A chain cutter's hydraulic motor and port block sit beside its side plate and need a rim round them that keeps rubble off and carries a 4 mm cover; 40 are needed a year. Measured forward from the tool's mounting face and up from its axis, the 140 mm motor is centred at (286, 0) and stands 95 mm out from the side plate, the cover's inner face lies 105 mm out, and its 30 mm wide hook catches the rim at (350, -47), where the rim should slope 64° to the axis. Two hose fittings, 27 mm across flats, enter from behind at heights 60 and -16, 59 mm out; between them, at 12 and 32, M8 screws clamp the port block, with a 15 mm spacer before it, to the rim's inside face at -35, and the cutting drums sweep everything ahead of 440. The side plate starts at the mounting face, and its lower edge rises straight from (108, -143) to (404, -114); behind it a spacer plate, whose edge lies 6 mm further in, backs the rim's open side.

The rim guards and carries little, so a closed band of 5 mm S355, welded to the side plate, is enough. It is laser-cut flat with its holes, then formed: two corners of 16 mm radius are bent on the brake, and the three of 55, 60 and 90 mm are rolled. The ends meet in the flat back wall with a 1 mm gap for the butt weld, away from the hose holes. The weld to the side plate runs only ahead of the mounting face, and the last 40 mm of the band overhang. The band's floor runs parallel to the axis, 124 mm below it, and so stays at least 2.4 mm inside the plate's rising edge. If it fell to a corner at (307, -135), its inside face would miss that edge by up to 1.9 mm, from about 257 to 290 mm. Round the lower front corner the bead is laid inside the band, where the plate gives it room. The cover's designer is asked to raise the cover's lower edge to suit, by up to 9.8 mm, which keeps it 2 mm inside the band, and its lower screw hole by 1.5 mm, with the lug that stands on the floor.

The band is 115 mm deep. The cover's outer face lies at 109 mm, so the rim stands 6 mm proud and shields its edge. The hose holes are 33 mm, because a 27 mm hexagon measures 31.2 mm over its corners. The M8 screws get 9 mm holes. A slot of 34 × 6 mm takes the cover's hook with 2 mm to spare at each end and 1 mm on each face. The front ends at about 367 mm, well behind the drums.

The part in build123d (millimetres):

```python
"""Bay wall."""

import math
from build123d import *

CLEAR = {5: 5.5, 6: 6.6, 8: 9, 10: 11, 12: 13.5, 16: 17.5}  # ISO 273 clearance holes
NECK_Y = 88
NECK_T, SIDE_T, BAY_DEPTH = 12, 10, 115
FRAME_SHIM_T = 1  # a shim against the side plate's inside
NECK_OUT = NECK_Y + NECK_T
FRAME_IN = NECK_OUT + FRAME_SHIM_T
FRAME_OUT = FRAME_IN + SIDE_T
BAY_REAR, WALL_T, SEAM_W, SEAM_GAP = -40, 5, -62, 1
BAY = [(BAY_REAR, -124, 16), (312, -124, 60), (372, -2, 55), (322, 124, 16), (BAY_REAR, 265, 90)]  # the floor stays inside the side plate's rising edge
COVER_T = 4
COVER_SUNK = 6
TONGUE_W = 30
TONGUE_AT = 50
COVER_Y = FRAME_OUT + BAY_DEPTH - COVER_SUNK - COVER_T
HOSE_Y, HOSES_W = -170, (60, -16)
PORT_SCREWS_W = (12, 32)
HOSE_HOLE, TONGUE_SLOT = 33, (TONGUE_W + 4, COVER_T + 2)


def outline(corners):
    """A polygon of corners (x, y, radius)."""
    with BuildSketch(mode=Mode.PRIVATE) as sketch:
        with BuildLine():
            Polyline([c[:2] for c in corners], close=True)
        make_face()
        for x, y, radius in corners:
            if radius:
                fillet(sketch.vertices().sort_by_distance((x, y, 0))[0], radius)
    face = sketch.face()
    return face if face.normal_at().Z > 0 else -face


def bay_outline(inset):
    """The motor bay's outline, drawn in by inset."""
    rim = outline(BAY)
    return Face(rim.outer_wire().offset_2d(-inset)) if inset else rim


def on_bay(side, along, inset=0):
    """A place on a flat of the bay's wall, measured from the corner before it: x runs along the wall and y inward."""
    a, b = Vector(BAY[side][:2]), Vector(BAY[(side + 1) % len(BAY)][:2])
    return Location(a, (0, 0, math.degrees(math.atan2((b - a).Y, (b - a).X)))) * Pos(along % (b - a).length, inset)


TONGUE = on_bay(1, -TONGUE_AT)

with BuildPart() as wall:
    with BuildSketch():
        add(bay_outline(0))
        add(bay_outline(WALL_T), mode=Mode.SUBTRACT)
        with Locations((BAY_REAR, SEAM_W)):  # root gap of the butt weld
            Rectangle(4 * WALL_T, SEAM_GAP, mode=Mode.SUBTRACT)
    extrude(amount=BAY_DEPTH)
    with Locations(Plane((BAY_REAR, 0, -HOSE_Y - FRAME_OUT), (0, 1, 0), (-1, 0, 0))):
        with Locations(*[(w, 0) for w in HOSES_W]):
            Hole(HOSE_HOLE / 2, WALL_T)
        with Locations(*[(w, 0) for w in PORT_SCREWS_W]):
            Hole(CLEAR[8] / 2, WALL_T)
    with Locations(TONGUE * Pos(0, WALL_T / 2, COVER_Y - FRAME_OUT + COVER_T / 2)):
        Box(TONGUE_SLOT[0], 2 * WALL_T, TONGUE_SLOT[1], mode=Mode.SUBTRACT)

result = wall.part
```
